For a low-cost 600 V DC breaker whose current may flow either way, we need 1.2 million of these a year, one in each side wall of each pole, to drive the arc from the contacts into the splitter plates. Measured in X from mid-length and Y up from the back, the contacts part from X -7 to about X -14 at Y 29, and the splitters' legs begin at X 4. Behind a ceramic shield there is a depth of 2.75 mm, limited by a rib at X 12.2, guides at Y 37.5 and solenoid parts beyond X -1.7 above Y 31.8, and crossed by a 3 mm post at X -3.65, Y 26.6 and a 4.8 mm post at X -18.1, Y 20.55.

Because the current may reverse, the two magnets of a pole face each other with like poles. An arc of either polarity is then thrown against one wall and driven along it. With unlike poles, reversed current would drive the arc away from the splitters.

Ferrite is much cheaper than rare-earth magnet and hardly conducts. It is pressed and fired as a plain prism 2.6 mm thick, with corners rounded by 1 to 4 mm.

The outline follows the arc. A band about 7 mm wide covers the open contact gap, passes between the two posts and turns towards the chute. It ends at X 12, so it overlaps the splitters' legs by 8 mm and the field doesn't stop short of them. A wider head lies above the contacts, up to Y 37. The field is an estimated 20 mT at the contacts, still to be tested.

The blank is magnetised after it is fixed in its wall. Magnetised beforehand, this lopsided outline would need two versions.

CAD program (build123d, mm):

```python
"""Magnet."""

from contextlib import contextmanager
from math import cos, radians, sin
from build123d import *

def turned(point, angle, origin=(0, 0)):
    """A corner turned about zero and then moved to origin."""
    x, y, *radius = point
    c, s = cos(radians(angle)), sin(radians(angle))
    return (origin[0] + x * c - y * s, origin[1] + x * s + y * c, *radius)


MAGNET = [(-18, 37, 1), (-20.5, 27.5, 1), (-12.8, 29, 2), (-13.5, 18, 3), (-2, 13.5, 4), (12, 12.5, 1), (12, 27, 1), (4, 26, 3),
          (-1, 22, 3), (-5.5, 23, 2), (-6, 28.5, 2), (-2, 32, 1), (-2, 37, 1)]
MAGNET_T = 2.6


@contextmanager
def prism(start, end, draft=0, mode=Mode.ADD):
    """Extrudes what is sketched inside the block from Z = start to Z = end, narrowing by draft."""
    with BuildSketch(mode=Mode.PRIVATE) as sketch:
        yield
    root = Plane((0, 0, start), z_dir=(0, 0, end - start))
    solids = extrude(Pos(Z=start) * sketch.sketch, abs(end - start), dir=root.z_dir, mode=Mode.PRIVATE).solids()
    if draft:
        solids = [solid.draft(solid.faces().filter_by(Plane.XY, reverse=True), root, draft) for solid in solids]
    add(solids, mode=mode)


def outline(corners, angle=0, origin=(0, 0)):
    corners = [turned(corner, angle, origin) for corner in corners]
    with BuildSketch(mode=Mode.PRIVATE) as shape:
        Polygon([corner[:2] for corner in corners], align=None)
        for x, y, radius in (corner for corner in corners if len(corner) == 3):
            fillet(shape.vertices().sort_by_distance((x, y, 0))[0], radius)
    face = shape.face()
    add(face if face.normal_at().Z > 0 else -face)


with BuildPart() as magnet:
    with prism(0, MAGNET_T):
        outline(MAGNET)

result = magnet.part
```
